- Seals a cable receptacle to a flat milled pad on a motor, against oily coolant spray (IP65).
- Datum: the receptacle's centre.
- Receptacle: flange 40 mm square with 3 mm corners; four M3 screws on a 31.8 mm square; its stub, 28.6 across, drops into a 29 mm bore in the pad.
- The screws can press the joint down by about 0.15 mm.
- Pad up to 90 °C. The pad is flat and free for at least 1.5 mm round the flange.
- One per motor, 1,500 a year.

Both faces are flat, so a flat sheet is enough, with no groove to mill. Nitrile stands oily coolant and 90 °C. A steel-rule die cuts the outline and all five holes in one stroke and costs little at 1,500 a year.

The sheet is 1 mm thick. Pressed down by 0.15 mm it is squeezed 15%, enough to fill the milling marks. Rubber keeps its volume, so the edge of the middle hole bulges inward a little; that does no harm, as the stub is already in place 0.2 mm away and holds it back.

The outline is 42.4 mm square, 1.2 mm past the flange on every side. A fitter can see that it is in place, and the flange's edge bears on rubber all round even if the gasket sits a little off. The middle hole is 29 mm, the same as the bore, and lets the stub through. The screw holes are 3.4 mm and keep 6.3 mm of rubber toward the middle hole, so water along a thread has a long way to go.

The model, in FreeCAD:

```python
"""Power gasket."""

import FreeCAD as App
import Part
from FreeCAD import Vector

CORNERS = ((1, 1), (-1, 1), (-1, -1), (1, -1))
CLEAR = {3: 3.4, 4: 4.5, 5: 5.5, 6: 6.6}
POWER = dict(flange=40, holes=31.8, well=29)
GASKET_T = 1
GASKET_RIM = 1.2


def socket_screws(socket):
    return [(i * socket["holes"] / 2, j * socket["holes"] / 2) for i, j in CORNERS]


socket = POWER

side = socket["flange"] + 2 * GASKET_RIM
gasket = Part.makeBox(side, side, GASKET_T, Vector(-side / 2, -side / 2, 0))
upright = [e for e in gasket.Edges if abs(e.CenterOfMass.z - GASKET_T / 2) < 1e-6]
gasket = gasket.makeFillet(0.5, upright)

holes = [Part.makeCylinder(socket["well"] / 2, GASKET_T + 2, Vector(0, 0, -1))]
for x, y in socket_screws(socket):
    holes.append(Part.makeCylinder(CLEAR[3] / 2, GASKET_T + 2, Vector(x, y, -1)))
gasket = gasket.cut(holes)

result = gasket
Part.show(result)
```
